- Carries cables across the middle of a tray tee, where one side is open to the branch. Each tee has three, so 6,000 a year.
- Datum: cable face of the closed side, on the rung's axis, 25.4 mm above the base.
- At the datum: a square side, 3.2 mm thick, with a 26 mm hole and a 90° countersink, 29 mm across outside. Its outer face must stay smooth.
- At 283.8 mm: the axis of a 28.6 mm round aluminium tube crossing at right angles, 5.9 mm below the rung's axis. It may be welded, but not pierced.
- Cables must lie level with that tube's crown, 33.8 mm above the base.
- 890 N at mid span, plus 94 N of cable spread along it.
- Used outdoors.

The two ends need different joints. At the closed side the tube is swaged: a 29 mm bead inside, a neck filling the hole and a flush flare in the countersink. At the cross tube there is nothing to pass through, so the end is milled to a 28.6 mm cope and welded.

The cope is cut 5.9 mm below the rung's axis, to match the tube it sits on. Its upper lip would run out to a feather edge, so the rung stops 7.5 mm short of the cross tube's axis, leaving a blunt end about 2 mm thick to weld.

The top is pressed flat 8.4 mm above the axis, level with the crown, and the flat continues to the coped end. Near the swage the tube stays round.

Stock is 25.4 × 2.5 mm tube in 6061-T4, which can take the swage's 14% stretch. Taken as pinned over 283.8 mm, it sees 66,500 / 812 = 82 MPa; it yields at 110 MPa.

The model, in CadQuery:

```python
"""Inner rung. Its flat runs right out to the cross tube's crown."""

import cadquery as cq

INCH = 25.4
WIDTH = 9 * INCH  # NEMA VE 1 inside width, at all three openings
RADIUS = 10.5 * INCH  # cable face of the curved rails; tighter than the 12 in at which NEMA VE 1's radii begin
DEPTH = WIDTH + RADIUS  # from the straight web to the branch opening
BRANCH_SETBACK, BRANCH_PITCH = 2.5 * INCH, 74
CROSS_Y = BRANCH_SETBACK + 2 * BRANCH_PITCH  # from the branch opening
WEB = INCH / 8  # web and flanges
TUBE_D = 1 * INCH
RUNG_WALL = 2.5
RUNG_HOLE = 26
FLAT_Z = 8.4  # from the axis up to the flat that cables lie on; the die leaves its creases rounded
FLAT_SPREAD = 0.5  # a side: the pressed tube keeps its wall and its girth
FLAT_LAND, FLAT_RAMP = 10, 10  # round tube next to a web, then the slope down to the flat
COPE_EAR = 7.5  # from the cross tube's axis to the blunt end of a coped rung
CROSS_D = 9 / 8 * INCH  # stouter than a rung: it carries the inner rungs and is softened by their welds
CROSS_DROP = CROSS_D / 2 - FLAT_Z  # below the rungs' axes, so that its crown is level with their flats
SWAGE_D = 29  # over bead and flare
CREASE = 1  # between the two walls of the fold
BEAD_W, BEAD_R = 2 * RUNG_WALL + CREASE, 1.5
BELL_D = 23.5  # mouth of the bore
OVERRUN = 30  # how far cutters run past the tube
INNER_SPAN = DEPTH - CROSS_Y


def flattened_rod(start, end, depth=0):
    """The outside of a rung, or its bore at a wall's depth: round next to the web, and pressed flat beyond."""
    r, flat = TUBE_D / 2 - depth, FLAT_Z - depth
    wide, first = r + FLAT_SPREAD, FLAT_LAND
    rod = (
        cq.Workplane("XY")
        .polyline([(start, 0), (start, r), (first, r), (first + FLAT_RAMP, wide), (end, wide), (end, 0)])
        .close()
        .revolve(360, (0, 0, 0), (1, 0, 0))
    )
    press = (
        cq.Workplane("XZ")
        .polyline([(first, wide), (first + FLAT_RAMP, flat), (end, flat), (end, TUBE_D), (first, TUBE_D)])
        .close()
        .extrude(TUBE_D, both=True)
    )
    return rod.cut(press)


# flare, neck in the web's hole, and bead behind the web
swage = (
    cq.Workplane("XY")
    .moveTo(-WEB, 0)
    .lineTo(-WEB, SWAGE_D / 2)
    .lineTo(-WEB + (SWAGE_D - RUNG_HOLE) / 2, RUNG_HOLE / 2)
    .lineTo(0, RUNG_HOLE / 2)
    .lineTo(0, SWAGE_D / 2)
    .lineTo(BEAD_W - BEAD_R, SWAGE_D / 2)
    .tangentArcPoint((BEAD_W, SWAGE_D / 2 - BEAD_R), relative=False)
    .lineTo(BEAD_W, 0)
    .close()
    .revolve(360, (0, 0, 0), (1, 0, 0))
)

crease = cq.Workplane("YZ", origin=(RUNG_WALL, 0, 0)).circle(SWAGE_D / 2 - RUNG_WALL).extrude(CREASE)

bell = (
    cq.Workplane("XY")
    .polyline([(-WEB, 0), (-WEB, BELL_D / 2), (0, BELL_D / 2 - WEB), (0, 0)])
    .close()
    .revolve(360, (0, 0, 0), (1, 0, 0))
)

cross_tube = (
    cq.Workplane("XZ")
    .center(INNER_SPAN, -CROSS_DROP)
    .circle(CROSS_D / 2)
    .extrude(TUBE_D, both=True)
)

cope_end = INNER_SPAN - COPE_EAR

result = (
    flattened_rod(-WEB, cope_end)
    .union(swage)
    .cut(flattened_rod(-OVERRUN, cope_end + OVERRUN, RUNG_WALL))
    .cut(crease)
    .cut(bell)
    .cut(cross_tube)
)
```
